A flat plate closes the top of a laboratory mixer's plastic cover, under a tray that tips. Rubber parts are clamped to it and keep spills out. Datum: centre of the plate, on the axis of the drive.

- Cover: recess 217.4 × 298.4 mm, corner radius 6.7 mm, with a ledge 10 mm wide for bonding tape. The plastic grows and shrinks between 4 and 50 °C.
- Drive head: 76 mm across; it passes up through the plate at assembly.
- Central bellows: its foot is clamped from above by a ring with four M3 threads on an 87 mm circle, at 45° to the sides.
- Four boots: M8 clamps, 88 mm from the centre on both axes, each pulling up to 8 N.
- An M4 earth stud is fixed underneath.
- Buffer and 70% ethanol on top.
- Needed: 2,000 a year.

I cut the deck from 1.5 mm DC01 steel by laser: it is flat, takes a welded earth stud and is stiff enough for rubber parts that pull with 8 N. Powder coating protects it from buffer.

At 216 × 297 mm it has 0.7 mm of gap all round in its recess. The plastic moves about 0.5 mm against steel over the length for 30 K, half of it at each end, so the gap never closes. The corners have a 6 mm radius, which keeps the gap even.

The central hole is 80 mm, 2 mm clear all round the drive head when the cover is lowered over it. The ring's four 3.4 mm screw holes lie just outside it, under the bellows' foot. Four 8.5 mm holes take the M8 clamps. There is no other opening, so every hole ends up under a clamped seal.

The model, in CadQuery:

```python
"""Deck."""

import cadquery as cq

M3_CLEAR = 3.4
DECK_W = 216
DECK_L = 297
DECK_R = 6
DECK_T = 1.5
DECK_HOLE, BOOT_HOLE = 80, 8.5
RING_PCD = 87
BOOT_R = 88
BOOTS = [(-BOOT_R, 0), (0, -BOOT_R), (BOOT_R, 0), (0, BOOT_R)]


deck = (
    cq.Workplane("XY")
    .box(DECK_W, DECK_L, DECK_T, centered=(True, True, False))
    .edges("|Z")
    .fillet(DECK_R)
    .faces(">Z")
    .workplane(origin=(0, 0, DECK_T))
    .hole(DECK_HOLE)
    .pushPoints(BOOTS)
    .hole(BOOT_HOLE)
    .polarArray(RING_PCD / 2, 45, 360, 4)
    .hole(M3_CLEAR)
)

result = deck
```
